Where a robot's arm tube is screwed to a joint, a soft cover must hide the screws, leave no hard edge toward a patient and show the joint's zero position. From the joint's face outward, it goes over a flange 112 mm in diameter and 5 mm thick, then over twelve screw heads, 7 mm across and 4 mm high, on a 102 mm circle, and closes on a tube of 85 mm, on which a screwed hose clamp begins 28 mm from the joint's face at one end of the tube and 29 mm at the other; the joint's housing beside it is 116 mm across and has one zero notch, which the cover must continue. It has to stay put without glue or screws while the arm moves, and come off by hand for service; two per arm make 400 a year.

Something that grips by itself and comes off by hand should be elastic, so the band is silicone. It is 109.6 mm inside at the wide end and goes over the 112 mm flange, a stretch of 2.2 %, which holds it in place.

The wide part is 10 mm long. Flange and screw heads together reach 9 mm, so the heads stay free. From there the band tapers to the tube and ends 25 mm from the joint's face, with an inside diameter of 85.2 mm. That leaves 3 to 4 mm to the hose clamp, too little to draw the band off the 5 mm flange. For service the clamp's two screws therefore come out first; then the band is pushed back along the tube by hand.

Outside it starts at 117 mm, which the stretch over the flange widens to about 119 mm, and narrows to 92 mm. The wall is 3.7 mm at the flange and 3.4 mm at the tube. A notch 1.6 mm wide and 0.8 mm deep continues the housing's zero mark.

Inside and outside both narrow toward the tube. The core therefore draws out one way, and a plain two-plate mould does for 400 a year.

CAD program (OpenSCAD, mm):

```openscad
// Flange band. Stretched over a tube flange, it hides the screws.

$fn = 360;
eps = 0.01;

LARGE_D = 117;
LARGE_MARKS = [0];
MARK_WIDTH = 1.6;
MARK_DEPTH = 0.8;
UPPER_TUBE_D = 85;
FLANGE_D = 112;
BAND_RIM = 10;
BAND_LENGTH = 25;
BAND_NECK = 92;
BAND_ROUND = 3;

BAND_INSIDE = [
    [FLANGE_D - 2.4, 0],
    [FLANGE_D - 2.4, BAND_RIM],
    [UPPER_TUBE_D + 0.2, BAND_LENGTH - 1.5],
    [UPPER_TUBE_D + 0.2, BAND_LENGTH]
];

// Half the section of the band: BAND_INSIDE holds (diameter, z).
module profile() {
    lean = atan2((LARGE_D - BAND_NECK) / 2, BAND_LENGTH - BAND_RIM);
    x = LARGE_D / 2 - BAND_ROUND;
    y = BAND_RIM - BAND_ROUND * tan(lean / 2);
    steps = 24;

    polygon(concat(
        [for (c = BAND_INSIDE) [c[0] / 2, c[1]]],
        [[BAND_NECK / 2, BAND_LENGTH]],
        [for (i = [steps:-1:0])
            [x + BAND_ROUND * cos(lean * i / steps), y + BAND_ROUND * sin(lean * i / steps)]],
        [[LARGE_D / 2, 0]]
    ));
}

// Notches in a rim.
module marks(d, angles) {
    for (angle = angles)
        rotate(angle)
            translate([d / 2 - MARK_DEPTH + MARK_WIDTH / 2, 0])
                hull() {
                    circle(d = MARK_WIDTH);
                    translate([2, 0]) circle(d = MARK_WIDTH);
                }
}

difference() {
    rotate_extrude() profile();
    translate([0, 0, -eps])
        linear_extrude(BAND_LENGTH + 2 * eps) marks(LARGE_D, LARGE_MARKS);
}
```
